Under each camera housing of an outdoor robot hangs a round pod with a lamp or a microphone. A part is needed between the two. Datum: middle of the housing's flat underside; z forward, mm.

- Underside: 240 long, 78 wide. The wall is only 2.5 thick, and its two M4 screw points, at z ±109, are threaded from inside. Screws enter from below.
- Pod: 60 across, from z −6 to z 102, with a flat about 15 wide on top. M3 threads in the flat at z 20 and 56. It weighs 0.4 kg.
- A lead in a 7 mm bush passes from housing to pod at z 38.
- Shaking up to 5 g: 20 N.
- Rain.
- 240 a year.

The pod's threads do not line up with the housing's two strong points, so a bar has to bridge them. I use a flat strip, 24 × 234 × 4 mm, of 5052-H32: laser cut, then drilled and countersunk.

The pod is screwed to the strip first, from the side that later lies against the housing. Its M3 heads must therefore sink in. The countersink is 1.7 mm deep, and 4 mm of thickness leaves 2.3 mm under it. The strip then goes up with two M4 screws at z ±109. The front one clears the pod's end by about 3 mm, so a key reaches it. Soft sealant on both faces of the strip, laid on before each is screwed down, keeps the rain out of the pod's screw holes and the lead hole. The two M4 holes stay open from below, past the screws' heads, and lead into the housing, so these screws are set with threadlocker, which fills their threads.

With 20 N at the pod's middle, the strip bends as a beam of 218 mm: 880 N·mm. At the 7 mm lead hole 45 mm³ is left, which gives 19 MPa. When the pod pulls down, the thin wall of the housing carries none of this bending.

The model, in CadQuery:

```python
"""Pod rail. Here z is up, from the pod's side at 0 to the housing's at 4, and forward is -y. The brief's datum lies at (0, 0, 4)."""

import cadquery as cq

SIDES = (1, -1)
CLEAR = {2: 2.4, 3: 3.4, 4: 4.5, 5: 5.5, 6: 6.6}
POD_RAIL = (24, 234, 4)
POD_BOLTS = (20, 56)
POD_LEAD_Z = 38
SLED_BOLT_Z = 109


def sunk(screw):
    """The hole's diameter, the head's diameter and the countersink's angle."""
    return CLEAR[screw], round(2.24 * screw + 0.04, 1), 90  # for ISO 10642


result = (
    cq.Workplane("XY")
    .box(*POD_RAIL, centered=(True, True, False))
    .edges("|Z")
    .fillet(5)
    .faces(">Z")
    .workplane(origin=(0, 0, POD_RAIL[2]))
    .pushPoints([(0, -POD_LEAD_Z)])
    .hole(2 * 3.5)
    .pushPoints([(0, s * SLED_BOLT_Z) for s in SIDES])
    .hole(CLEAR[4])
    .pushPoints([(0, -z) for z in POD_BOLTS])
    .cskHole(*sunk(3))
)
```
